An inspection camera of 0.5 kg hangs under a drone's nose on four rubber balls, and this piece carries those balls from the hull. Two M3 screws hold it to the hull's upright front face, 15 mm to each side of the datum. From there the front balls' upper ends are 69 mm out to each side, 60 mm ahead and 60 mm down. The rear ones are 59 mm out, 18 mm behind the face and 48 mm down. All lean 35°, with their lower ends inward. Each ball is 14 mm across, with a 6 mm neck that snaps into a web 2.5 mm thick. A landing loads the camera to 2.5 times its weight, about 12 N, and the nose may be knocked from ahead. We build 60 a year, for outdoor use.

Four leaning seats spread round a small foot would make a poor milled part, and as a welded frame would need a jig. Printed in PA12 they come out in one piece, in the right places.

The foot is 40 x 9 x 5 mm, just enough for the two screws. From it a 6 mm strut on each side runs out and down, then branches to the front and rear balls. A second strut up to 4 mm ahead of the upper part deepens it against a knock from the front. A crossbar joins the two sides where they branch, so that the weight doesn't draw them together. A straight bar passes only 1.7 mm ahead of the connector case on the camera's plate, and level with its top, so the camera can strike it as it swings on its balls. The bar's middle therefore bows 6 mm further ahead, which leaves 7.7 mm to the case, and 5.7 mm down to the plate.

Each seat is a 16 mm disc with a 6 mm hole in a 2.5 mm web, square to its ball's axis. Whether the struts hold 12 N without sagging is to be tested with a camera fitted.

CAD program (FreeCAD, mm):

```python
"""Gimbal hanger. The nose points to -y, and z is up. The brief's datum, midway between the two screws on the hull's face, is at (0, -140, 6)."""

import FreeCAD as App
import Part
from FreeCAD import Vector

NOSE_Y = -140
CHIN_SCREW = (15, 6)
M3_CLEAR = 3.4
HANGER_KNEE, HANGER_BAR, HANGER_D, HANGER_DEPTH = (29, -153, 0), (45, -175, -33), 6, 10
HANGER_BOW = (20, -181, -33)                  # the crossbar's middle bows ahead, clear of the connector case on the camera's plate
DAMPERS = ((69, -200, -54), (59, -122, -42))
DAMPER_LEAN = 35
DAMPER_D = 14
DAMPER_NECK = 6
EYELET = (13, 2.5)
SIDES = (1, -1)


def both(point):
    """The point and its mirror image in x."""
    return [Vector(s * point[0], point[1], point[2]) for s in SIDES]


def rod(a, b, d):
    return Part.makeCylinder(d / 2, (b - a).Length, a, b - a)


def peg(d, z0, z1, place):
    cylinder = Part.makeCylinder(d / 2, z1 - z0, Vector(0, 0, z0))
    return cylinder.transformed(place.toMatrix())


def join(body, shapes):
    return body.multiFuse(shapes).removeSplitter()


DAMPER_PLACES = [App.Placement(Vector(s * x, y, z), App.Rotation(Vector(0, 1, 0), s * DAMPER_LEAN))
                 for x, y, z in DAMPERS for s in SIDES]


def strut(body, points, d):
    """Adds rods from point to point, with a ball at each bend."""
    for a, b in zip(points, points[1:]):
        body = join(body, [rod(a, b, d)])
    turn = App.Rotation(Vector(1, 0, 0), 20) * App.Rotation(Vector(0, 1, 0), 35)
    balls = [Part.makeSphere(d / 2 + 0.3).transformed(App.Placement(q, turn).toMatrix()) for q in points[1:-1]]
    return join(body, balls)


def inboard(place, drop):
    """Where an arm meets a damper's eyelet."""
    side = 1 if place.Base.x > 0 else -1
    return place.multVec(Vector(-side * (EYELET[0] / 2 + 1.5), 0, drop))


x, z = CHIN_SCREW
plate = Part.makeBox(2 * (x + 5), 5, 9, Vector(-x - 5, NOSE_Y - 5, z - 4.5))
hanger = plate.makeFillet(4, [e for e in plate.Edges if e.BoundBox.YLength > 4])

for i, s in enumerate(SIDES):
    front, rear = DAMPER_PLACES[i], DAMPER_PLACES[i + 2]
    knee, bar = both(HANGER_KNEE)[i], both(HANGER_BAR)[i]
    foot, ahead = Vector(s * (x + 3.5), NOSE_Y - 3.2, z), Vector(0, HANGER_D - HANGER_DEPTH, 0)
    hanger = strut(hanger, [foot, knee, bar, inboard(front, 3)], HANGER_D)
    hanger = strut(hanger, [foot + ahead * 0.5, knee + ahead + Vector(0, 0, 2), bar], HANGER_D - 0.4)      # deepens the strut against a knock from ahead
    hanger = join(hanger, [rod(bar, rear.multVec(Vector(0, -EYELET[0] / 2, 2.5)), HANGER_D - 1)])

left, right = both(HANGER_BAR)
hanger = strut(hanger, [left, *both(HANGER_BOW), right], HANGER_D - 1.4)

hanger = join(hanger, [peg(EYELET[0] + 3, 0, EYELET[1] + 1, place) for place in DAMPER_PLACES])
dampers = []
for place in DAMPER_PLACES:
    dampers += [
        peg(DAMPER_D + 0.5, -6, 0, place),
        peg(DAMPER_NECK, 0, EYELET[1], place),
        peg(10, EYELET[1], 10, place),
    ]
hanger = hanger.cut(dampers).removeSplitter()

hull = Part.makeBox(2 * (x + 9), 5, 16, Vector(-x - 9, NOSE_Y, z - 8))
hanger = hanger.cut(hull).removeSplitter()

screws = []
for s in SIDES:
    screws += [
        Part.makeCylinder(M3_CLEAR / 2, 5, Vector(s * x, NOSE_Y, z), Vector(0, -1, 0)),
        Part.makeCylinder(6.2 / 2, 8, Vector(s * x, NOSE_Y - 5, z), Vector(0, -1, 0)),
    ]
hanger = hanger.cut(screws).removeSplitter()

result = hanger
Part.show(result)
```
